Pressing this lever down draws two case lids together through a wire loop; lifting its tip lets them go.

Datum: the lids' closing edge and outer face.

- It turns on a 2.3 mm pin, 3 mm back and 9 mm up, held in two ears 16.6 mm wide over their outsides.
- It carries the loop on a 2.5 mm pin, which lies 31.5 mm back and 7.1 mm up when shut.
- The loop's wires are 20.8 mm apart inside and pass outside the lever.
- Shut, it rests on a seat 3 mm up, 25 to 36 mm back.
- The shut pull is about 85 N and passes 3.4 mm below the ear pin. The peak in closing is about 270 N.
- A fingertip must open it with 25 N or less.
- Bright, smooth to the touch.
- 120,000 a year.

A channel gives two cheeks for the pins and a smooth top for the thumb. It is pressed from 0.8 mm DC01 in a progressive die, tumbled and chromed.

At 19 mm wide it is 17.4 mm inside, which clears the ears by 0.4 mm a side and the loop's wires by 0.9 mm. The cheeks reach down to the seat at 3 mm.

The pin holes, 2.4 and 2.6 mm, are drilled after bending, so each pair lines up whatever the bends do. At the peak each cheek takes about 135 N on the thinner, 2.3 mm pin: 135 / (2.3 × 0.8) = 73 MPa of bearing pressure, which is low for this steel.

The front end steps down and runs out in a small lip for the fingertip, 38 mm from the ear pin. Opening starts at 85 × 3.4 / 38 = 7.6 N. The pull then grows while its line nears the ear pin, and the lever is hardest to lift about 8° up, where some 175 N passes 2.4 mm below the pin: 175 × 2.4 / 38 = 11 N plus friction, well inside 25 N. The heel's lower corner is cut off at 45°.

CAD program (FreeCAD, mm):

```python
"""Latch lever."""

import FreeCAD as App
import Part
from FreeCAD import Vector

PIN = 2.3
LEVER_PIN = (-3, 9)
LOOP_PIN = (-31.5, 7.1)
LEVER_W, LEVER_L, LEVER_T, LEVER_TOP, LEVER_SEAT, LEVER_HEEL = 19, 38, 0.8, 12.5, 3, 3
NOSE_DROP, NOSE_LIP = 2, 1.5  # a fingertip lifts the lever by this lip
LOOP_PIN_D = 2.5
LEVER_HOLES = [(LEVER_PIN, PIN + 0.1), (LOOP_PIN, LOOP_PIN_D + 0.1)]

LEVER_FLAT = LEVER_W / 2 - 2 * LEVER_T
BEND = 2 * LEVER_T  # outer radius of the bends; the inner one is LEVER_T


def extrude_profile(points, half_width):
    """Extrude a closed (y, z) outline to both sides of the YZ plane."""
    outline = [Vector(-half_width, y, z) for y, z in points]
    face = Part.Face(Part.makePolygon(outline + outline[:1]))
    return face.extrude(Vector(2 * half_width, 0, 0))


def fillet_at(shape, radius, middles):
    """Fillet the edges that have their middles at the given points."""
    edges = [
        e for e in shape.Edges
        if any(e.CenterOfMass.distanceToPoint(Vector(*m)) < 1e-4 for m in middles)
    ]
    return shape.makeFillet(radius, edges)


# The sides of the lever, cut back at the heel to swing clear.
front = 2 * LEVER_T - LEVER_L
lever = extrude_profile([
    (front, LEVER_SEAT),
    (-LEVER_HEEL, LEVER_SEAT),
    (0, LEVER_SEAT + LEVER_HEEL),
    (0, LEVER_TOP),
    (front, LEVER_TOP),
], LEVER_W / 2)
lever = fillet_at(lever, 2, [(0, front, LEVER_SEAT), (0, -LEVER_HEEL, LEVER_SEAT)])
lever = fillet_at(lever, BEND, [(x, front / 2, LEVER_TOP) for x in (-LEVER_W / 2, LEVER_W / 2)])

# The hollow of the channel, open below and at both ends.
hollow_top = LEVER_TOP - LEVER_T
hollow_x = LEVER_W / 2 - LEVER_T
hollow = Part.makeBox(2 * hollow_x, LEVER_L, hollow_top, Vector(-hollow_x, -LEVER_L, 0))
hollow = fillet_at(hollow, LEVER_T, [(x, -LEVER_L / 2, hollow_top) for x in (-hollow_x, hollow_x)])
lever = lever.cut(hollow)

for (y, z), d in LEVER_HOLES:
    lever = lever.cut(Part.makeCylinder(d / 2, 2 * LEVER_W, Vector(-LEVER_W, y, z), Vector(1, 0, 0)))

# The nose, bent down and out again to the lip.
nose_out = front - LEVER_T - BEND
nose_in = nose_out + LEVER_T
lip_end = nose_out - LEVER_T - NOSE_LIP
lip_top = LEVER_TOP - BEND - NOSE_DROP - LEVER_T
lip_bottom = lip_top - LEVER_T
nose = extrude_profile([
    (front, LEVER_TOP),
    (nose_out, LEVER_TOP),
    (nose_out, lip_top),
    (lip_end, lip_top),
    (lip_end, lip_bottom),
    (nose_in, lip_bottom),
    (nose_in, hollow_top),
    (front, hollow_top),
], LEVER_FLAT)
nose = fillet_at(nose, BEND, [(0, nose_out, LEVER_TOP), (0, nose_in, lip_bottom)])
nose = fillet_at(nose, LEVER_T, [(0, nose_out, lip_top), (0, nose_in, hollow_top)])

result = lever.fuse(nose).removeSplitter()
Part.show(result)
```
